Every wheel hub of a tracked carrier turns on a fixed 20 mm axle journal (19.98 mm) with two 20 x 47 x 14 ball bearings. We want one ring that serves in two places. The first is between the axle's shoulder and the first bearing, 8 mm apart, where a 28 x 40 x 7 lip seal in the hub runs on it. The second is between the two bearings, where it sets their distance. The bearings' inner rings are 28.6 mm across at the face. A locknut clamps the whole stack with roughly 10 kN. The wheels turn at about 70 rpm in mud and grit, and the ring should be replaceable. With 24 hubs on each of 50 vehicles, that makes 2,400 rings a year.

Grit under a seal lip cuts a groove in soft steel, so the running surface decides the material. I turn the ring from C45, harden it to at least 55 HRC, which a seal's running surface needs where dirt reaches the lip, and grind it. A worn ring can then be changed, and the axle stays.

The outside is 28 mm, the seal's size. That also lies just within the bearing's 28.6 mm inner ring, so the spacer backs the inner ring fully and never touches the outer one. The 20.1 mm bore slides over the journal by hand. The length is 8 mm in both places, which keeps it to one part and puts the whole 7 mm seal on the ring.

The 0.5 mm chamfers lead the seal lip on without cutting it. They leave about 220 mm² of end face, so 10 kN of clamping gives 45 MPa, far below what the steel bears.

CAD program (build123d, mm):

```python
"""Wheel spacer."""

from build123d import *

WHEEL_BEARING = (20, 47, 14)  # 6204-2RS
WHEEL_SEAL = (28, 40, 7)  # DIN 3760
SPACER_BORE, SPACER_L = WHEEL_BEARING[0] + 0.1, 8  # hardened and ground: one runs in the seal, one sets the bearings apart


def turned(profile, rounds=()):
    """Revolves (radius, z) corners about Z; rounds are (corner's index, fillet radius)."""
    with BuildPart() as piece:
        with BuildSketch(Plane.XZ) as section:
            with BuildLine():
                Polyline(*profile, close=True)
            make_face()
            for k, radius in rounds:
                fillet(section.vertices().sort_by_distance(profile[k])[0], radius)
        revolve(axis=Axis.Z)
    return piece.part


bore = SPACER_BORE
outside = WHEEL_SEAL[0]
length = SPACER_L
edge = 0.5

a, b = bore / 2, outside / 2

result = turned([(a, edge), (a + edge, 0), (b - edge, 0), (b, edge), (b, length - edge), (b - edge, length), (a + edge, length), (a, length - edge)])
```
